First segment of a prosthetic middle finger. Datum: knuckle pin axis along x, z toward the tip, -y to the palm (mm).

- Knuckle: a fork with an 11.4 gap and bosses of radius 3.9 reaching in to x = ±5.0. Its 3 mm pin is fixed there, and this piece turns 90° on it.
- Open stops on the fork: z = 1, y = 6.6 to 8.8, from x = ±2.9 outward.
- On that pin, a pulley of radius 7.8, 4.6 wide, with one full turn of cord at radius 6.8. Two springs push with 13 long, 0.6 wire legs, centred at x = ±5.3, y = 4.7. Their coils, of outer radius 5, lie round the fork's bosses and reach in as far.
- Next joint: a parallel 3 mm pin at z = 37.5, fixed in plates 11.4 apart that bend 90°. Pulley radius 3.6, 2.3 wide, again with one full turn of cord, at 3.3. Two springs sit here: wire 0.5, mean radius 4.1, coil 3.1 long, fixed leg 6; their other legs, 10 long, swing with the plates. When this joint is open, the wall that joins the plates at the back rests on this piece at z = 38, from y = 5.8 outward.
- Neighbouring fingers leave 20 of width.
- Loads: 16 N on the segment; 20 N backward, 82 from the knuckle; 140 N in the 0.6 cord.
- 100 a year.

Both pins are fixed in the neighbours, so this piece has to run on them. I print it in PA12, whose low friction suits a slow hinge, and ream both bores to 3.1 mm.

The hub is 10.6 mm wide. A 5.2 mm slot for the pulley leaves two 2.7 mm lugs, each recessed 0.5 mm for the fork's boss and the spring coil round it. Behind the pin, a heel lands on the stops. The knock gives 20 × 82 / 7.7 = 213 N there, on two faces of about 2.4 × 2.2 mm: 20 MPa.

The body is an oval 18.8 mm wide with a flat on the palm side. A 1.8 mm tunnel runs straight from one pulley's cord line to the other's, so the cord touches no edge.

The far end is a 10.6 mm tongue. It has a slot for the small pulley, open toward the palm, and a 3 mm pocket each side for a spring. The arbor in each pocket stands 0.2 mm proud and takes the side thrust.

The part in CadQuery (millimetres):

```python
"""Middle base."""

import math
import cadquery as cq

RUN_D = 3.1
TONGUE, SIDE_GAP, END_PLAY = 5.3, 0.4, 0.2              # half width of a hub or tongue; the gap beside it; what the thrust bosses leave of that
FORK = TONGUE + SIDE_GAP
LEAD_IN = 0.3                                           # chamfer at the mouth of a bore
HUB_R = 6.2
TONGUE_R = 5.4
CORD_D, CORD_HOLE = 0.6, 1.8                            # braided polyethylene tendon, which breaks at 450 N; its tunnels
KNUCKLE_RIM, KNUCKLE_GROOVE, KNUCKLE_WIDTH = 7.8, 6.4, 4.6
JOINT_RIM, JOINT_GROOVE = 3.6, 3
JOINT_ARM = JOINT_GROOVE + CORD_D / 2
KNUCKLE_ARM = KNUCKLE_GROOVE + CORD_D / 2 + 0.1         # two strands side by side ride a little up its round groove
TONGUE_SLOT, TONGUE_FLOOR, SLOT_END = 1.3, 2.5, -8.6    # half width of the tendon's slot in a tongue; its floor and its lower end, from the pin
PULLEY_PLAY, SHROUD = 0.2, 0.3                          # beside the knuckle's pulley, where 0.1 is added; round a pulley, too narrow for the tendon
KNUCKLE_WIRE, KNUCKLE_COIL, KNUCKLE_LONG = 0.6, 4.7, 13           # spring: wire, radius, long leg
JOINT_WIRE, JOINT_COIL, JOINT_SHORT, ARBOR, DEPTH = 0.5, 4.1, 6, 3.4, 3  # spring: wire, radius, short leg; its arbor and pocket
POCKET_PLAY = 0.2
HUB_RELIEF = 0.5
STOP_Z, HEEL_Z = 1, 0.5                                 # opening stops of the knuckle and of the outer joints
BASE = 37.5
BLOCK_HALF = 9
BASE_HALF, BASE_DEEP, BASE_FLAT = 9.4, 8.6, 7.9         # oval of the base segment, and its flat
NECK_Z, SHOULDER_Z, BASE_END = 9.5, 12.7, 8.4           # BASE_END: from its end face to the next pin
BEAD_R, BEAD_Y, BEAD_Z = 0.7, -6.3, 7.2                 # radius, y and z of the bead over each lug of a hub
FAR = 60


def across(corners, x0, x1, z=0):
    """Extrudes a side view (y, z) from x0 to x1."""
    return cq.Workplane("YZ", origin=(x0, 0, z)).polyline(corners).close().extrude(x1 - x0)


def rod(radius, x0, x1, y=0, z=0):
    return cq.Workplane("YZ", origin=(x0, y, z)).circle(radius).extrude(x1 - x0)


def through(corners, y0, y1):
    """Extrudes a front view (x, z) from y0 to y1."""
    return cq.Workplane("XZ", origin=(0, y1, 0)).polyline(corners).close().extrude(y1 - y0)


def turned(corners, z=0):
    """Revolves a section (x, radius) about the axis of a pin."""
    return cq.Workplane("XY", origin=(0, 0, z)).polyline(corners).close().revolve(360, (0, 0, 0), (1, 0, 0))


def pin_hole(d, left, right, z=0):
    """A bore along x through a wall, with a lead-in at each face."""
    r = d / 2
    return turned([(left, 0), (left, r + LEAD_IN), (left + LEAD_IN, r), (right - LEAD_IN, r), (right, r + LEAD_IN), (right, 0)], z)


def near(x, y, z):
    return cq.selectors.NearestToPointSelector((x, y, z))


def polar(radius, degrees):
    return radius * math.cos(math.radians(degrees)), radius * math.sin(math.radians(degrees))


def tongue_root():
    """Its front sweeps out into the rim of the segment; a bent middle segment lands there."""
    return (
        across([(-4.3, 0), (-4.3, -7.3), (-7, -11.3), (6.8, -11.3), (7.2, HEEL_Z), (0, HEEL_Z)], -TONGUE, TONGUE)
        .edges(near(0, -4.3, -7.3)).fillet(6)
        .faces("|X").edges().filter(lambda e: e.Center().y < -4).fillet(1.2)
    )


hub = FORK - SIDE_GAP
end = BASE - BASE_END

oval = (
    cq.Sketch()
    .push([(0, 0.1)]).ellipse(BASE_HALF, BASE_DEEP).reset()
    .push([(0, -BASE_FLAT - FAR / 2)]).rect(2 * FAR, FAR, mode="s").reset()
)
body = cq.Workplane("XY", origin=(0, 0, -HUB_R)).placeSketch(oval).extrude(BASE + HUB_R)

# End face, a smooth line from palm to back
above = (
    cq.Workplane("YZ", origin=(-FAR, 0, 0))
    .spline([(-12, end - 6.2), (-BASE_FLAT, end - 3), (-3, end - 0.9), (3.5, end + 0.6), (12, end + 3.4)])
    .lineTo(12, FAR).lineTo(-12, FAR).close()
    .extrude(2 * FAR)
)
body = body.cut(above).faces(">Z").edges().fillet(0.7)

# Forked hub
for side in (-1, 1):
    beside = through(
        [(side * hub, -10), (side * hub, NECK_Z + 0.3), (side * 12, SHOULDER_Z + 2.2), (side * 15, SHOULDER_Z + 2.2), (side * 15, -10)], -15, 15
    )
    body = body.cut(beside.edges(near(side * hub, 0, NECK_Z + 0.3)).fillet(1))
body = body.cut(across([(-15, -10), (-15, 8), (-BASE_FLAT + 0.6, 8), (-4, 4), (0, STOP_Z), (15, STOP_Z), (15, -10)], -FAR, FAR))
body = body.union(rod(HUB_R, -hub, hub))
body = body.union(across([(4, STOP_Z), (BLOCK_HALF - 0.15, STOP_Z), (BLOCK_HALF - 0.15, 3.5), (6.5, 8), (4, 8)], -hub, hub))  # heel for the opening stops
body = body.union(rod(BEAD_R, 0.3 - hub, hub - 0.3, BEAD_Y, BEAD_Z))

slot = KNUCKLE_WIDTH / 2 + PULLEY_PLAY + 0.1
top = KNUCKLE_RIM + SHROUD
body = body.cut(through([(-slot, -10), (slot, -10), (slot, top), (-slot, top)], -15, 15).edges("|Y and >Z").fillet(0.8))

seat = KNUCKLE_COIL + KNUCKLE_WIRE / 2                  # both legs bear on faces this far behind the pin
room = seat + POCKET_PLAY
for side in (-1, 1):
    relief = (
        cq.Workplane("YZ", origin=(side * (hub - HUB_RELIEF), 0, 0))
        .moveTo(-room, -10).lineTo(room, -10).lineTo(room, 0).threePointArc((0, room), (-room, 0)).close()
        .extrude(side * HUB_RELIEF)
    )
    leg_hole = cq.Workplane("XY", origin=(side * (hub + 0.1), seat - 0.65, 0)).circle(1.3 / 2).extrude(KNUCKLE_LONG + 0.7)
    body = body.cut(relief).cut(leg_hole)
body = body.cut(pin_hole(RUN_D, HUB_RELIEF - hub, -slot)).cut(pin_hole(RUN_D, slot, hub - HUB_RELIEF))

# Tongue, with the heel that stops the next segment and the pockets of two springs
body = body.union(tongue_root().translate((0, 0, BASE)))
body = body.union(rod(TONGUE_R, -TONGUE, TONGUE, z=BASE))

seat = JOINT_COIL + JOINT_WIRE / 2
back, low = seat + POCKET_PLAY + 0.1, JOINT_COIL - 0.6
floor, proud = TONGUE - DEPTH, SIDE_GAP - END_PLAY
for side in (-1, 1):
    pocket = rod(seat + POCKET_PLAY, side * floor, side * (TONGUE + 1), z=BASE)
    short_leg = across([(seat - 1, 0), (seat, 0), (seat, -JOINT_SHORT - 0.5), (seat - 1, -JOINT_SHORT - 0.5)], side * floor, side * (TONGUE + 1.5), BASE)
    sweep = across(
        [(back, 0.8), (back, 9), (-9, 9), (-9, low), (0, low), (0, 0.8)], side * (TONGUE - JOINT_WIRE - 0.3), side * TONGUE, BASE
    )
    body = body.cut(pocket).cut(short_leg).cut(sweep)
    # The arbor's end takes the joint's thrust
    thrust_boss = turned(
        [(side * floor, 0), (side * floor, ARBOR), (side * TONGUE, ARBOR), (side * (TONGUE + proud), ARBOR - proud), (side * (TONGUE + proud), 0)], BASE
    )
    body = body.union(thrust_boss)

# The tendon leaves its tunnel in the tongue's slot, where the pulley goes in from the palm side
room = JOINT_RIM + SHROUD
tendon_slot = (
    cq.Workplane("YZ", origin=(-TONGUE_SLOT, 0, BASE))
    .moveTo(-9, SLOT_END).lineTo(-TONGUE_FLOOR, SLOT_END).lineTo(-TONGUE_FLOOR, -room).lineTo(0, -room)
    .threePointArc((room, 0), (0, room)).lineTo(0, 8).lineTo(-9, 8).close()
    .extrude(2 * TONGUE_SLOT)
    .edges(near(0, -TONGUE_FLOOR, BASE - room)).fillet(0.8)
)
body = body.cut(tendon_slot)
body = body.cut(across([(-8, 2.3), (-4.3, 2.3), (-2.5, 4.3), (0, 4.9), (0, 8), (-8, 8)], -2.1, 2.1, BASE))

# The tunnel runs straight from the knuckle's pulley to the next, clear of the tendon
tilt = math.degrees(math.asin((KNUCKLE_ARM - JOINT_ARM) / BASE))
start = cq.Vector(0, *polar(KNUCKLE_ARM, 180 - tilt))
way = cq.Vector(0, *polar(JOINT_ARM, 180 - tilt)) + cq.Vector(0, 0, BASE) - start
tunnel = cq.Workplane(cq.Plane(start, (1, 0, 0), way)).circle(CORD_HOLE / 2).extrude(way.Length)
body = body.cut(tunnel)
body = body.cut(pin_hole(RUN_D, END_PLAY - FORK, FORK - END_PLAY, BASE))

result = body
```
